One end of our carrier needs a sheet closure that also guards the drives below; 200 a year. The datum is the top edge of the end tube's outer face, with depth measured into the vehicle.

- The tube is 40 mm high, with M8 threads at x 0 and ±310, 20 mm down.
- Two motor housings, 162 mm high, begin 83 mm deep and leave x ±202 free between them. That bay holds a resistor and must be covered.
- The bay ends at a battery box wall, 311 mm deep. M5 screws come through it at x ±180, 144 mm up.
- Two twin sensors look out at x ±310, 15 mm up, with 20 mm probes 24 apart and M3 studs 58 apart.
- A 6 mm antenna stands over the bay, 225 mm deep.
- Drive gussets at x 218 to 343 show their faces 87 mm deep, down to 195 mm below the datum.

Kerbs and stones strike the lower part. The floor is 300 mm down, and 80 mm must stay clear. Foot pads begin at x ±355.

Guard, face, top and bay cover follow one another in a line, so a single blank of 1.5 mm DC01 folds into all of them. It is laser-cut, and about 857 mm wide with the side cheeks laid flat. Folded, the part is 696 mm wide, which stays clear of the foot pads.

From the tube the guard slopes back at 30 degrees from upright for 148 mm and ends about 132 mm above the floor. Its foot is folded in by 32 mm. In front of the gussets this lip is cut back to 1 mm short of their faces, so in a knock they hold the thin sheet.

The face rises 162 mm, level with the motor housings. A 400 mm wide tongue runs on between them with 2 mm free on each side. At the battery box it turns down 30 mm and carries M5 clinch nuts for the screws from inside.

Side cheeks close the upper face. Their bends begin above the sensors, and behind the face they hang down to 1 mm above the datum. The three M8 holes are 10 mm, to allow for the welded frame.

The part in CadQuery (millimetres):

```python
"""Far hood."""

import math
import cadquery as cq

WHEELBASE = 780
SIDES = (-1, 1)
TUBE = 40
FRAME_TOP = 300
FRAME_L = 1210
BRACKET_OUT = 128
GUSSET_L = 125
GUARD_BOLT_X = (-310, 0, 310)
WIDE = {4: 5.2, 5: 6.5, 8: 10}  # clearance holes that take up the scatter of bends and welds
CLINCH_HOLE = {4: 5.4, 5: 6.4}
WEB_X = 343  # inner face of a drive plate, where its gussets end
GUARD_T = 1.5
BOX_L, BOX_Y = 444, 72
SHROUD_IN = 202
COVER_Z = 462
COVER_H = COVER_Z - FRAME_TOP
GUARD_W = 696
GUARD_L = 148
GUARD_ANGLE = 30
TOE_LIP, TOE_X = 32, WEB_X - GUSSET_L - 4  # the guard's foot is folded in, and backs on the drive gussets under a knock
HOOD_TOP, TONGUE_DROP, TONGUE_SCREW = 83, 30, (180, 18)  # the tongue closes the bay between the far motors
SONAR_X = 310
SONAR_Z = 315
SONAR_PITCH = 24
SONAR_D = 20
SONAR_EARS = 58
ANTENNA_D = 6
HOOD_ANTENNA_Y = 380


def bent(plane, t, *points):
    """The section of a sheet, t thick, that lies to the left of a line of points; its bends turn left, with an inside radius of t."""
    near = [cq.Vector(*p) for p in points]
    ways = [(b - a).normalized() for a, b in zip(near, near[1:])]
    left = [cq.Vector(-w.y, w.x) * t for w in ways]
    bends = []
    for p, a, b in zip(near[1:], ways, ways[1:]):
        trim = 2 * t * math.tan(a.getAngle(b) / 2)
        bends.append((p - a * trim, p + b * trim))
    far = [(start + a, end + b) for (start, end), a, b in zip(bends, left, left[1:])]
    far_start, far_end = near[0] + left[0], near[-1] + left[-1]

    section = cq.Workplane(plane).moveTo(near[0].x, near[0].y)
    for start, end in bends:
        section = section.lineTo(start.x, start.y).tangentArcPoint((end.x, end.y), relative=False)
    section = section.lineTo(near[-1].x, near[-1].y).lineTo(far_end.x, far_end.y)
    for start, end in reversed(far):
        section = section.lineTo(end.x, end.y).tangentArcPoint((start.x, start.y), relative=False)
    return section.lineTo(far_start.x, far_start.y).close()


def pins(plane, d, points, depth=10):
    """Cutters for round holes that reach depth to each side of a plane."""
    return cq.Workplane(plane).pushPoints(points).circle(d / 2).extrude(depth, both=True)


def across(y):
    """The upright plane across the vehicle at y; its coordinates are x and z."""
    return cq.Plane.XZ((0, y, 0))


def guard_face(height, top):
    """Sloped guard, upright face and top flange; the origin is the top edge of the end tube's face."""
    slope = math.radians(GUARD_ANGLE)
    toe = (-GUARD_T + GUARD_L * math.sin(slope), -TUBE - GUARD_L * math.cos(slope))
    notches = (
        cq.Workplane("XY", origin=(0, (FRAME_L - WHEELBASE) / 2 - BRACKET_OUT - 1, toe[1]))
        .pushPoints([(s * GUARD_W / 2, 0) for s in SIDES])
        .box(GUARD_W - 2 * TOE_X, TOE_LIP, 3 * GUARD_T, centered=(True, False, True))
    )
    return (
        bent("YZ", GUARD_T, (top - GUARD_T, height), (-GUARD_T, height), (-GUARD_T, -TUBE), toe, (toe[0] + TOE_LIP, toe[1]))
        .extrude(GUARD_W / 2, both=True)
        .cut(notches)
        .cut(pins(across(0), WIDE[8], [(x, -TUBE / 2) for x in GUARD_BOLT_X]))
        .cut(pins(across(0), SONAR_D + 0.5, [(s * SONAR_X + k * SONAR_PITCH / 2, SONAR_Z - FRAME_TOP) for s in SIDES for k in SIDES]))
        .cut(pins(across(0), 3, [(s * SONAR_X + k * SONAR_EARS / 2, SONAR_Z - FRAME_TOP) for s in SIDES for k in SIDES]))
    )


edge, relief, back = GUARD_W / 2, 3 * GUARD_T, HOOD_TOP - GUARD_T
reach = (FRAME_L - BOX_L) / 2 - BOX_Y
tongue = bent("YZ", GUARD_T, (reach, COVER_H - TONGUE_DROP), (reach, COVER_H), (back, COVER_H)).extrude(SHROUD_IN - 2, both=True)
hood = (
    guard_face(COVER_H, HOOD_TOP)
    .union(tongue)
    .cut(pins(across(reach), CLINCH_HOLE[5], [(s * TONGUE_SCREW[0], COVER_H - TONGUE_SCREW[1]) for s in SIDES]))
    .cut(pins(cq.Plane.XY((0, 0, COVER_H)), ANTENNA_D + 0.4, [(0, FRAME_L / 2 - HOOD_ANTENNA_Y)]))
)
foot = SONAR_Z - FRAME_TOP + SONAR_D  # the cheeks' bends begin above the sonars; behind the face the cheeks hang lower
for s in SIDES:
    corner = cq.Workplane("XY", origin=(s * edge, 0, foot - GUARD_T)).box(
        2 * relief, relief + 2 * GUARD_T, COVER_H, centered=(True, True, False)
    )
    cheek = [(s * (edge - relief), -GUARD_T), (s * edge, -GUARD_T), (s * edge, back)][::s]
    upper = bent(cq.Plane.XY((0, 0, foot)), GUARD_T, *cheek).extrude(COVER_H - relief - foot)
    lower = (
        cq.Workplane("YZ", origin=(s * edge, relief, 1))
        .rect(back - relief, foot - 1, centered=False)
        .extrude(-s * GUARD_T)
    )
    hood = hood.cut(corner).union(upper).union(lower)

result = hood
```
